- Hangs on one side of a 1U server and slides in a rail, from the front of the rack.
- Datum: the server's front pin. Further pins stand 172, 197.5, 349 and 541.5 mm behind it. Heads are 7.5 mm in diameter, necks 4 mm. It must go on and off without tools.
- Rail: a track with a 17.6 mm high mouth between two 1.21 mm thick lips. Behind them is a slot 2 mm deep. The lips' inner faces stand 2.9 to 3.9 mm from the server's side.
- Leaf spring: lies inside, on two 3 mm flush rivets 40.5 and 48.5 mm behind the datum. Its tail has a 5 x 2.4 mm slot at 153.5 mm, 1 mm off centre, and must be guided there as it flexes.
- The face against the server must be flush.
- Load: 147 N down.
- 400,000 a year, dry room.

A hat section does both jobs: its web lies on the server, and its lips run behind the rail's. It is 0.91 mm DC01, 17.2 mm high at the neck, which leaves 0.2 mm a side in the mouth. The lips span 21.1 mm and stand 4 mm off the server, so they clear the rail's lips over the float. In the 2 mm slot they have 1.09 mm of play.

Five keyholes take the pins: 8.5 mm for the heads, then 4.8 mm slots for the necks. The member hooks on by a 6.5 mm push.

Both ends have lips tapered over 12 mm to find the track. The taper is notched into the flat blank, so it needs no extra forming.

A tab lanced from the web stands in the spring's slot and guides its tail. The rivet holes are countersunk to keep the server's side flush. Further round holes lie along the web. The 668 mm piece comes from a progressive die and is zinc plated.

CAD program (CadQuery, mm):

```python
"""Chassis member.

x = 0 is its front tip; the datum, the server's front pin, sits at x = 14.5 once hooked in. z = 0 is the face against the server.
"""

import cadquery as cq

MEMBER_L, MEMBER_T, MEMBER_R = 668, 0.91, 0.5
MEMBER_W, MEMBER_H, MEMBER_LIP_W = 17.2, 4.9, 21.1
LEAD_IN, LEAD_BEND = 12, 6  # the whole lead-in, and the part of it that crosses the lip's bend
KEYHOLES, KEY_D, KEY_SLOT, KEY_L = (21, 193, 218.5, 370, 562.5), 8.5, 4.8, 6.5  # for the server's shoulder pins
MEMBER_HOLES = {5: 3.6, 229: 4.8, 345.5: 4.8, 436: 4.8, 486.5: 7, 528: 4.8, 617.5: 4.8, 655.5: 8}
GUIDE_X, GUIDE_Y, GUIDE_W, GUIDE_L = 168, 1, 3.5, 4
RIVET_HOLE = 3.2
RIVET_HEAD = 4.4
LOCK_RIVETS = (55, 63)


def lead_in():
    """What a slanted notch in the flat takes off the end of one lip."""
    y, z = MEMBER_W / 2 + MEMBER_R, MEMBER_H - MEMBER_T - MEMBER_R
    sections = [
        cq.Workplane("YZ", origin=(x, out, z)).transformed(rotate=(0, 0, angle)).center(0, 1.5).rect(6, 3).val()
        for x, out, angle in ((0, y, 0), (LEAD_BEND / 2, y, -45), (LEAD_BEND, y, -90), (LEAD_IN, MEMBER_LIP_W / 2 + 0.01, -90))
    ]
    return cq.Workplane(obj=cq.Solid.makeLoft(sections, True))


# half of the bent sheet's section, then its mirror image
outer_r = MEMBER_R + MEMBER_T
member = (
    cq.Workplane("YZ")
    .lineTo(MEMBER_W / 2 - outer_r, 0)
    .tangentArcPoint((outer_r, outer_r))
    .lineTo(MEMBER_W / 2, MEMBER_H - MEMBER_T - MEMBER_R)
    .tangentArcPoint((MEMBER_R, MEMBER_R))
    .lineTo(MEMBER_LIP_W / 2, MEMBER_H - MEMBER_T)
    .lineTo(MEMBER_LIP_W / 2, MEMBER_H)
    .lineTo(MEMBER_W / 2 - MEMBER_T + outer_r, MEMBER_H)
    .tangentArcPoint((-outer_r, -outer_r))
    .lineTo(MEMBER_W / 2 - MEMBER_T, MEMBER_T + MEMBER_R)
    .tangentArcPoint((-MEMBER_R, -MEMBER_R))
    .lineTo(0, MEMBER_T)
    .close()
    .extrude(MEMBER_L)
    .mirror("XZ", union=True)
)

for end in (lead_in(), lead_in().mirror("YZ", (MEMBER_L / 2, 0, 0))):
    member = member.cut(end).cut(end.mirror("XZ"))

holes = (
    cq.Workplane("XY")
    .pushPoints([(x, 0) for x in KEYHOLES])
    .circle(KEY_D / 2)
    .extrude(MEMBER_T)
    .pushPoints([(x - KEY_L / 2, 0) for x in KEYHOLES])
    .slot2D(KEY_L + KEY_SLOT, KEY_SLOT)
    .extrude(MEMBER_T)
)
for x, d in MEMBER_HOLES.items():
    holes = holes.moveTo(x, 0).circle(d / 2).extrude(MEMBER_T)
member = member.cut(holes)

# countersunk from below
underside = cq.Workplane(cq.Plane(origin=(0, 0, 0), xDir=(1, 0, 0), normal=(0, 0, -1)))
member = (
    member.copyWorkplane(underside)
    .pushPoints([(x, 0) for x in LOCK_RIVETS])
    .cskHole(RIVET_HOLE, RIVET_HEAD, 90)
)

# lanced tab that guides the lock spring's tail
window = cq.Workplane("XY").box(GUIDE_W, GUIDE_L, MEMBER_T, centered=(True, False, False))
tab = cq.Workplane("XY").box(GUIDE_W, MEMBER_T, GUIDE_L + MEMBER_T / 2, centered=(True, True, False))
member = member.cut(window.translate((GUIDE_X, GUIDE_Y - GUIDE_L, 0))).union(tab.translate((GUIDE_X, GUIDE_Y, 0)))

result = member
```
